The front body of a wall-plate network jack guides the plug and holds the rear insert. Sizes in mm from the middle of its lower front edge: x across, y rearward, z up.

- Panel: opening 14.8 × 19.3, sheet 1.5–1.6; entry from behind, one-finger release below 25 N.
- Plug: IEC 60603-7, latch down, underside z 4.2; pull 50 N.
- Contacts: eight, 0.6 wide, pitch 1.02, hairpins from y 1.5, z 10.9–14.0; 0.45-wide legs slope 22° to tips at y 10.6, z 8.35, needing 0.4 preload.
- Contact carrier: 11.4 wide, y 13.8–16.8, top z 14.8.
- Board: 14 × 17.5, front y 16.8, centre z 8.8, side notches 5.6 high to x ±5.05; blade tails 0.4 proud, x ±2.7/±5.8, z 2.1/15.5; push 150 N.
- Rear block: tongues x ±7.1–8.2 from y 13.8, 10.6 high; catch faces y 19, inward to x ±6.55; pull 50 N.
- UL 94 V-0; 1,000,000 yearly.

The panel needs a spring, and the rear block needs two more. PC V0 can provide all three in one injection moulding, drawn along the plug axis with slides for the side arms. The latch needs none: the rear half shapes its top and the lip's back, the front half its underside.

A fixed ramp and a sprung lip bear on the panel's front at y 8.3. Shoulders stand behind it at y 10, leaving 1.7 mm for the sheet. The latch is 12 mm wide and about 1 mm thick; two ribs stop it after 1.37 mm. Its release force needs testing.

The port is 11.9 mm wide at mid-depth, with two catches ending 2.4 mm behind the face. A comb floor at z 8.65 preloads the contact tips. Ribs 0.36 mm thick fit the 0.42 mm gaps between hairpins, so their filling must be checked.

Two arms, 5 mm high, reach through the board's notches. Their barbs overlap the block's catches by 0.5 mm: 50 / (2 × 5 × 0.5) = 10 MPa under the pull.

The model, in CadQuery:

```python
"""Housing."""

from math import radians, tan
import cadquery as cq

DRAFT = 0.5
LEAN = tan(radians(DRAFT))
SHUT_OFF = 3  # draft of the edges along which a mould's halves shut on each other
SHUT_LEAN = tan(radians(SHUT_OFF))
EDGE_R = 0.4
PLAY, FIT = 0.05, 0.1  # room on each side: close, and where moulded pieces must go together
NOSE_W, NOSE_H, NOSE_L = 14.5, 16, 10  # keystone face; the shoulders bear on the panel's back
BODY_W, SEAM_Y = 16.4, 16.8
FOOT, TOP_Z = 2, 19.6
MID_Z = (TOP_Z - FOOT) / 2
POST_X, POST_Y = 6.8, 13.6
FIELD_W, FIELD_Z, FIELD_DEPTH = 11.8, (12.2, 14.8), 0.1
LATCH_W, LATCH_T, LATCH_TIP_Y, LATCH_ROOT_Y, LATCH_R = 12, 1, 5.3, 15.5, 1.2
LATCH_Z, LIP_H, CREST_Y = 19.35, 0.85, 7.4  # keystone cut-out 14.8 x 19.3: its edge preloads the latch by 0.15
LIP_Y = NOSE_L - 1.7  # keystone panel of 1.5 to 1.6: lip and fixed ramp bear on its front in one plane
STOP_X, STOP_Y, STOP_Z = 2.5, 8.4, 17  # two ribs that save the latch from overbending
RAMP_W, RAMP_Y = 9, (5.3, 7.8, LIP_Y)  # fixed keystone hook
CHANNEL_W = 13  # between the gussets
PORT_W, PORT_Z, PORT_L = 11.9, (4.2, 11.05), 8.6  # RJ45, IEC 60603-7
KEY_W, KEY_Z = 6.3, 1.2  # RJ45 latch slot
CATCH_GAP, CATCH_Z, CATCH_L = 4.06, 2.4, 2.4  # RJ45 latch catches
WALL = 1.2
BAY_W, ROOF_Z, CHAMBER_Z = 11.6, 14.85, 14.5  # room for the carrier and the springs
BAY_FLOOR = KEY_Z - (SEAM_Y - CATCH_L) * LEAN
PLUG_NOSE_Z = 7  # room for the plug's nose
COMB_Y, COMB_Z, COMB_SLOT = 10.2, (8.65, 9.65), 0.6  # its floor preloads the springs' tips by 0.4; its thin teeth fill no higher
DIVIDER_T, DIVIDER_Y, DIVIDER_Z = 0.36, 2.2, (11.5, 13.4)  # ribs between the springs' hairpins
DIVIDER_TIP, DIVIDER_LEAD = 0.24, 0.15  # their lead-in
RAIL_X, RAIL_Z = 4.65, 12.1  # at the rails' rear ends
ARM_W, ARM_X, ARM_SLIT = 5, (5.5, 6.5), 1  # snap arms that hold the block; they thicken toward their roots
BARB, BARB_L, SNAP_Y = 0.55, 1.2, 19  # the barbs, and where they bear on the block's catches
TONGUE_H, TONGUE_Y, TONGUE_T = 10.6, 13.8, 1.1
ROW_MID = 6.7
SLOT_X = (-5.8, -2.7, 2.7, 5.8)
WINDOW_X = 4.7
EYE_OUT = 0.4
PITCH = 1.02  # RJ45
PIN_X = [(n - 3.5) * PITCH for n in range(8)]
BLADE_T = 0.4
TAIL_W = 1.05


def about(width, centre=0):
    """The two sides of a width."""
    return centre - width / 2, centre + width / 2


def both_sides(flank, centre=0):
    """An outline from its right flank."""
    return [(centre + u, *rest) for u, *rest in flank] + [(centre - u, *rest) for u, *rest in flank[::-1]]


def pad(x, y, z, r=0, taper=DRAFT):
    """A prism that spans x and z at y[0], and narrows by its draft toward y[1]."""
    section = cq.Sketch().rect(abs(x[1] - x[0]), abs(z[1] - z[0]))
    if r:
        section = section.vertices().fillet(r).reset()
    plane = cq.Plane((sum(x) / 2, y[0], sum(z) / 2), (1, 0, 0), (0, y[1] - y[0], 0))
    return cq.Workplane(plane).placeSketch(section).extrude(abs(y[1] - y[0]), taper=taper)


def profile(plane, span, points):
    """An outline on a plane, extruded over a span of its normal; a point's third number rounds that corner."""
    section = cq.Sketch().polygon([p[:2] for p in [*points, points[0]]])
    for u, v, r in (p for p in points if len(p) == 3):
        section = section.vertices(cq.selectors.NearestToPointSelector((u, v, 0))).fillet(r).reset()
    return cq.Workplane(plane).workplane(offset=span[0]).placeSketch(section).extrude(span[1] - span[0])


def top_at(y):
    """The height of the latch's top, which falls by its draft toward the rear."""
    return LATCH_Z - (y - LIP_Y) * LEAN


def port():
    """The room for the plug, with the stepped notch for its latch."""
    grow = PORT_L * LEAN / 2
    return (
        pad(about(PORT_W + 2 * grow), (0, PORT_L), (PORT_Z[0] - grow, PORT_Z[1] + grow))
        .union(pad(about(KEY_W), (0, CATCH_L), (CATCH_Z, PORT_Z[1]), taper=0))
        .union(pad(about(CATCH_GAP), (0, CATCH_L), (KEY_Z, PORT_Z[1]), taper=0))
    )


def spring_window():
    """The opening between the rails of the port's roof; it widens toward the rear"""
    return pad(about(2 * RAIL_X), (COMB_Y, WALL), (COMB_Z[1], RAIL_Z + WALL), taper=SHUT_OFF)


def latch_slot():
    """The room for the plug's latch and nose; it has the RJ45 width at the catches and widens behind them"""
    width = KEY_W + 2 * (COMB_Y - CATCH_L) * SHUT_LEAN
    return pad(about(width), (COMB_Y, CATCH_L), (0, PLUG_NOSE_Z), taper=SHUT_OFF).intersect(
        pad(about(BAY_W), (SEAM_Y, CATCH_L), (BAY_FLOOR, ROOF_Z)))


def channel(depth=2 * FOOT):
    """The relief behind the fixed ramp; it widens toward the rear"""
    return pad(about(CHANNEL_W), (SEAM_Y, RAMP_Y[2]), (-depth, WALL), taper=SHUT_OFF).intersect(
        pad(about(BODY_W), (SEAM_Y, RAMP_Y[2]), (-depth - WALL, 0.02)))


side, grow = BODY_W / 2, SEAM_Y * LEAN

# Panel latch
under = LATCH_Z - LATCH_T
latch = profile("YZ", about(BODY_W), [
    (LATCH_TIP_Y, under, 0.1), (LATCH_TIP_Y, under + 0.25, 0.2), (CREST_Y, LATCH_Z + LIP_H, 1), (LIP_Y, LATCH_Z + LIP_H),
    (LIP_Y, LATCH_Z), (SEAM_Y, top_at(SEAM_Y)), (SEAM_Y, under - 1), (LATCH_ROOT_Y, under - 1),
    (LATCH_ROOT_Y, under - grow, 0.3)])
latch = latch.intersect(profile("XY", (NOSE_H, TOP_Z + 2 * LIP_H), [
    (-LATCH_W / 2, LATCH_TIP_Y, LATCH_R), (LATCH_W / 2, LATCH_TIP_Y, LATCH_R),
    (LATCH_W / 2 + grow, SEAM_Y), (-LATCH_W / 2 - grow, SEAM_Y)]))

# Body with shoulders, stop posts and gussets
body = profile("YZ", about(BODY_W), [
    (NOSE_L, -NOSE_L * LEAN), (POST_Y, -POST_Y * LEAN), (SEAM_Y, -FOOT), (SEAM_Y, top_at(SEAM_Y)),
    (POST_Y, top_at(POST_Y), 0.7), (POST_Y, NOSE_H + POST_Y * LEAN), (NOSE_L, NOSE_H + NOSE_L * LEAN)])
body = body.faces("|X").edges().filter(lambda e: e.Center().y < SEAM_Y - PLAY).fillet(EDGE_R)
body = body.cut(profile("YZ", about(2 * POST_X), [
    (0, NOSE_H), (LATCH_ROOT_Y, NOSE_H + LATCH_ROOT_Y * LEAN, 0.5), (LATCH_ROOT_Y, 2 * TOP_Z), (0, 2 * TOP_Z)]))
housing = latch.union(body)

# Nose, with its label field and the fixed ramp
housing = housing.union(pad(about(NOSE_W + 2 * grow), (SEAM_Y, 0), (-grow, NOSE_H + grow), r=EDGE_R + grow))
housing = housing.faces("<Y").edges().fillet(0.25)
housing = housing.cut(pad(about(FIELD_W), (0, FIELD_DEPTH), FIELD_Z, taper=0))
housing = housing.union(profile("YZ", about(RAMP_W), [
    (RAMP_Y[0], 0), (RAMP_Y[1], -FOOT), (RAMP_Y[2], -FOOT), (RAMP_Y[2], 0)]))
housing = housing.cut(channel())
for s in (-1, 1):
    housing = housing.union(pad(about(WALL, s * STOP_X), (LATCH_ROOT_Y + EDGE_R, STOP_Y), (NOSE_H - WALL / 2, STOP_Z)))

# Rooms that open to the rear: insert bay, spring chamber, latch slot and cored corners
housing = housing.cut(pad(about(BAY_W), (SEAM_Y, COMB_Y), (BAY_FLOOR, ROOF_Z)))
housing = housing.cut(pad(about(BAY_W), (SEAM_Y, WALL), (RAIL_Z, CHAMBER_Z)))
housing = housing.cut(spring_window()).cut(latch_slot())
for s in (-1, 1):
    housing = housing.cut(pad((s * (KEY_W / 2 + WALL), s * BAY_W / 2), (SEAM_Y, WALL), (BAY_FLOOR, PORT_Z[0] - 1)))

# Dividers on the front wall
flank = [(DIVIDER_T / 2, WALL), (DIVIDER_T / 2 - (DIVIDER_Y - WALL) * LEAN, DIVIDER_Y - DIVIDER_LEAD), (DIVIDER_TIP / 2, DIVIDER_Y)]
for x in PIN_X[1:]:
    housing = housing.union(profile("XY", DIVIDER_Z, both_sides(flank, x - PITCH / 2)))

# Port
housing = housing.cut(port())
housing = (
    housing.edges("|X")
    .filter(lambda e: abs(e.Center().y) < PLAY and CATCH_Z - PLAY < e.Center().z < PORT_Z[0] + PLAY)
    .fillet(EDGE_R)
)

# Comb in the plug's stop wall; its slots flare to catch the springs
flank = [(COMB_SLOT / 2, COMB_Z[0]), (COMB_SLOT / 2, COMB_Z[1] - 0.4), (COMB_SLOT / 2 + FIT, COMB_Z[1] + FIT)]
for x in PIN_X:
    housing = housing.cut(profile("XZ", (-COMB_Y, -PORT_L), both_sides(flank, x)))

# Seats for the block's tongues, snap arms, and room for the blades' tails
rear, seat = (TONGUE_Y - FIT, SEAM_Y), side - TONGUE_T - FIT
for s in (-1, 1):
    housing = housing.cut(pad((s * seat, s * side), rear, about(TONGUE_H + 2 * FIT, MID_Z), taper=0))
    housing = housing.cut(pad((s * WINDOW_X, s * side), rear, about(ARM_W + 2 * ARM_SLIT, MID_Z), taper=0))
    housing = housing.union(profile("XY", about(ARM_W, MID_Z), [(s * x, y) for x, y in [
        (ARM_X[0] - PLAY, COMB_Y), (seat, COMB_Y), (seat, rear[0]), (ARM_X[1], SNAP_Y), (ARM_X[1] + BARB, SNAP_Y),
        (ARM_X[1] + BARB, SNAP_Y + 0.4), (ARM_X[1], SNAP_Y + BARB_L), (ARM_X[0] + PLAY, SNAP_Y + BARB_L)]]))
    for x in SLOT_X:
        z = [MID_Z + s * row for row in (ROW_MID - 2 * BLADE_T, ROW_MID + BLADE_T)]
        housing = housing.cut(pad(about(TAIL_W + FIT, x), (SEAM_Y, SEAM_Y - EYE_OUT - 2 * FIT), z))

result = housing
```
